A cleaning drone carries a 110 g camera under the nose of its hub, and this part holds it there. Measure from the lower face of the hub plate, the drone's centre plane and the front face of the camera's mounting tab. The 2 mm plate has two 4.5 mm holes, 25 mm to each side and 16 mm behind the tab's face. The tab is upright, 80 mm wide, and starts 9 mm below the plate. It has M3 threads in its front face, 34 mm to each side, at 15 and 30 mm below the plate. Lens and lamps begin 44 mm below the plate and must stay uncovered. Allow for shocks of 10 g, with the camera's weight acting 59 mm below the plate, and for constant spray. We need 150 a year.

Two faces at right angles have to be joined, one under the plate and one on the front of the tab. A single bend in 2 mm 5052 sheet does this. Laser cutting and bending need no tool of their own at 150 a year, and anodising deals with the spray.

The foot runs 26 mm back from the outer corner, which takes in the plate's holes at 18 mm. The leg hangs 36 mm down, 6 mm past the lower screws, and ends 8 mm above the lamps. A width of 84 mm leaves 8 mm from the centres of the outer holes to the edge.

A 10 g shock is 11 N. With a lever of 59 mm it gives 0.65 N m, and across the foot's bolt holes that is 650 / 50 mm³ = 13 MPa, little for this alloy. The bend has an inner radius of 2 mm, equal to the sheet, so that it doesn't crack. Holes are 4.5 mm for M4 and 3.4 mm for M3.

The part in CadQuery (millimetres):

```python
"""Camera bracket, placed as in the drone: the hub plate's lower face is at z = 531, the centre plane at x = 0 and the front face of the camera's tab at y = -149; z is up and the nose points to -y."""

import cadquery as cq

BOTH = (1, -1)
M3_CLEAR = 3.4
M4_CLEAR = 4.5
ARM_Z = 556
PLATE_T = 2
SHEET_T = 2
BEND_R = 2
CLAMP_H = 23
LOWER_Z = ARM_Z - CLAMP_H - PLATE_T
CAMERA = (120, 30, 46)
CAMERA_Y = -149
CAMERA_Z = 472
CAMERA_SCREWS = [(34 * x, z) for x in BOTH for z in (501, 516)]
CAMERA_BOLTS = [(25 * x, -133) for x in BOTH]

corner = (0, CAMERA_Y - SHEET_T, LOWER_Z)
inner = (0, CAMERA_Y, LOWER_Z - SHEET_T)
foot, leg, width = 26, LOWER_Z - CAMERA_Z - CAMERA[2] / 2, 84

# A bent sheet: the foot lies under the hub plate and the leg turns down from the outer corner
part = (
    cq.Workplane("YZ", origin=corner)
    .polyline([(0, 0), (foot, 0), (foot, -SHEET_T), (SHEET_T, -SHEET_T), (SHEET_T, -leg), (0, -leg)])
    .close()
    .extrude(width / 2, both=True)
)
part = part.edges(cq.selectors.NearestToPointSelector(corner)).fillet(BEND_R + SHEET_T)
part = part.edges(cq.selectors.NearestToPointSelector(inner)).fillet(BEND_R)

# Bolt holes in the foot
part = (
    part.copyWorkplane(cq.Workplane("XY", origin=(0, 0, LOWER_Z)))
    .pushPoints(CAMERA_BOLTS)
    .circle(M4_CLEAR / 2)
    .cutBlind(-SHEET_T)
)

# Camera screw holes in the leg
part = (
    part.copyWorkplane(cq.Workplane("XZ", origin=(0, CAMERA_Y - SHEET_T, 0)))
    .pushPoints(CAMERA_SCREWS)
    .circle(M3_CLEAR / 2)
    .cutBlind(-SHEET_T)
)

result = part
```
